Inside a robot's joint drive, this piece holds a 76 × 32 mm stator and the shaft's front bearing, and centres both on a strain wave reducer; 1,200 are needed a year. With the housing's mouth as zero and plus toward the reducer, it is clamped between a housing ledge at −12 (bore 110 mm, way through 94 mm) and the reducer's brim at −7.5 (bore 85 mm) by 12 M4 screws on a 102 mm circle, which pass up to 204 N m by friction, with a 2 mm dowel on that circle. Outside the housing, two M2 screws on a 100.5 mm circle hold it to the reducer; their heads have to lie below the face that meets the ledge. The 25 × 37 × 7 bearing lies from −0.2 to 6.8 and slides against a 2 mm wave spring of 80 N, a 24 × 32 × 4 shaft seal sits beyond it, the wave generator turns from 15.8 on inside a 61.8 mm cup, and at −48.5 a shield with a 76 mm pilot closes the stator with three M3 and two M2 screws on an 83.5 mm circle.

Stator, bearing and reducer have to share one axis, so one piece carries all three registers. I turn it from 6061 bar, which also leads the stator's heat to the housing, and bore the bearing and stator seats last, from the finished spigot.

That spigot is 85.02 mm, slightly tight in the brim, so the screws can't lock it off centre. The flange is 4.5 mm thick and 109.7 mm wide: it stays clear of the housing's bore and leaves centring to the reducer.

A 43 mm nose reaches into the reducer's cup and ends 1.5 mm from the wave generator. It brings the front bearing close under the cam, whose overhang is then about a third of the bearings' span. Spring and seal sit in the nose, either side of a thin lip.

The stator is bonded against a shoulder in a 7.5 mm wall, which has room for the shield's threads. A notch at the open end lets the motor leads out.

CAD program (CadQuery, mm):

```python
"""Shoulder motor carrier."""

import math
import cadquery as cq

SLIP = 0.03
CLEAR = 0.3
LEAD_IN = 0.5
BEARING_SLIDE = 0.01
REGISTER = 0.02
PITCH = {2: 0.4, 2.5: 0.45, 3: 0.5, 4: 0.7, 6: 1, 8: 0.75, 12: 1, 20: 1.5}
CLEARANCE = {2: 2.4, 2.5: 2.9, 3: 3.4, 4: 4.5, 6: 6.6}
HEAD = {2: 3.8, 2.5: 4.5, 3: 5.5, 4: 7}  # ISO 4762
DRILL_POINT = 140

BRIM = 3
WAVE_GAP = 1.7
NOSE_GAP = 1.5
CARRIER_SPIGOT = 1.8
WAVE_SPRING = 2
KEEPER = 2
KEEPER_HOLE = 2.7
KEEPER_SINK = 2.1
SHIELD_THREAD = 5.5
SHIELD_KEEPER_ANGLE = 100
HOUSING_PIN = 2

outer, circle, screws, screw = 110, 102, 12, 4
ring, lip, race, flange, pin_circle = 16, 2.5, 18, 4.5, 102
spline, spline_w, wave_w = 85, 12, 9
carrier, stator, stator_l = 91, 76, 32
bearing, bearing_w, shaft_seal, seal_w = 37, 7, 32, 4
stack, notch = 3, 6

# The levels along the axis: z = 0 is the housing's mouth, +z is toward the link.
race_top = ring - lip
brim_foot = race_top - race - BRIM
seat = brim_foot - flange
spline_top = race_top + 1 + spline_w
nose = spline_top - WAVE_GAP - wave_w - NOSE_GAP
shaft_seal_foot = nose - seal_w
spring_foot = shaft_seal_foot - 1.5 - WAVE_SPRING
front_bearing = spring_foot - bearing_w
stator_top = seat - 1.5
shield_top = stator_top - stator_l - 3
stack_circle = (carrier + stator) / 2


def polar(radius, angle):
    return radius * math.cos(math.radians(angle)), radius * math.sin(math.radians(angle))


def chamfered(profile):
    """A profile of (r, z) corners; a third number breaks that corner."""
    points = []
    for before, p, after in zip(profile[-1:] + profile, profile, profile[1:] + profile):
        here = cq.Vector(*p[:2])
        points += [here + (cq.Vector(*q[:2]) - here).normalized() * p[2] for q in (before, after)] if len(p) > 2 else [here]
    return [(p.x, p.y) for p in points]


def tapped(d, depth):
    """What a blind tapped hole takes away, from z = 0 upward."""
    core = (d - PITCH[d]) / 2
    drilled = depth + 2 * PITCH[d] + 0.5
    tip = core / math.tan(math.radians(DRILL_POINT / 2))
    return (
        cq.Workplane("XZ")
        .polyline([(0, 0), (d / 2, 0), (d / 2, depth), (core, depth), (core, drilled), (0, drilled + tip)])
        .close()
        .revolve(360, (0, 0), (0, 1))
        .val()
    )


def carrier_profile():
    """Its spigot centres the motor in the flexspline's brim without play; its flange stays clear of the housing's bore.
    Its nose carries the front bearing close under the wave generator, where it slides against the wave spring."""
    spigot, flange_r, bearing_r = (spline + REGISTER) / 2, (outer - CLEAR) / 2, (bearing + BEARING_SLIDE) / 2
    shoulder, nose_r, relief = spring_foot + WAVE_SPRING, bearing / 2 + 3, bearing / 2 + LEAD_IN
    return [
        (shaft_seal / 2, nose, LEAD_IN),
        (nose_r, nose, LEAD_IN),
        (nose_r, brim_foot + CARRIER_SPIGOT),
        (spigot, brim_foot + CARRIER_SPIGOT, 0.3),
        (spigot, brim_foot),
        (flange_r, brim_foot, 0.3),
        (flange_r, seat, LEAD_IN),
        (carrier / 2, seat),
        (carrier / 2, shield_top, LEAD_IN),
        (stator / 2, shield_top, 0.3),
        (stator / 2, stator_top),
        (stator / 2 - 1.5, stator_top),
        (stator / 2 - 1.5, seat),
        (relief, seat, 0.3),
        (relief, front_bearing - 2),
        (bearing_r, front_bearing - 1),
        (bearing_r, shoulder),
        (shaft_seal / 2 - 1, shoulder),
        (shaft_seal / 2 - 1, shaft_seal_foot),
        (shaft_seal / 2, shaft_seal_foot),
    ]


stator_end = cq.Workplane("XY", origin=(0, 0, shield_top))
flange_face = cq.Workplane("XY", origin=(0, 0, seat))

stack_thread = tapped(stack, 9)
stack_threads = stator_end.polarArray(stack_circle / 2, 60, 360, 3).eachpoint(lambda loc: stack_thread.moved(loc), True)

# Not quite opposite, so that they go in only when the shield's notch lies on the carrier's.
shield_keepers = [polar(stack_circle / 2, side * SHIELD_KEEPER_ANGLE) for side in (1, -1)]
keeper_thread = tapped(KEEPER, SHIELD_THREAD)
keeper_threads = stator_end.pushPoints(shield_keepers).eachpoint(lambda loc: keeper_thread.moved(loc), True)

carrier_keepers = [polar((carrier + outer) / 4, 90 + 180 / screws + turn) for turn in (0, 180)]

result = (
    cq.Workplane("XZ")
    .polyline(chamfered(carrier_profile()))
    .close()
    .revolve(360, (0, 0), (0, 1))
    .cut(stack_threads)
    .cut(keeper_threads)
    # keeper screws, with their heads sunk into the flange
    .copyWorkplane(flange_face)
    .pushPoints(carrier_keepers)
    .circle((HEAD[KEEPER] + 0.4) / 2)
    .cutBlind(KEEPER_SINK)
    .copyWorkplane(flange_face)
    .pushPoints(carrier_keepers)
    .circle(KEEPER_HOLE / 2)
    .cutBlind(flange)
    # housing bolts and pin
    .copyWorkplane(flange_face)
    .polarArray(circle / 2, 0, 360, screws)
    .circle(CLEARANCE[screw] / 2)
    .cutBlind(flange)
    .copyWorkplane(flange_face)
    .pushPoints([polar(pin_circle / 2, 180 / screws)])
    .circle((HOUSING_PIN + SLIP) / 2)
    .cutBlind(flange)
    # notch through the wall at the stator's end
    .copyWorkplane(stator_end)
    .moveTo(stack_circle / 2, 0)
    .rect(carrier - stator, notch)
    .cutBlind(notch + 1)
)
```
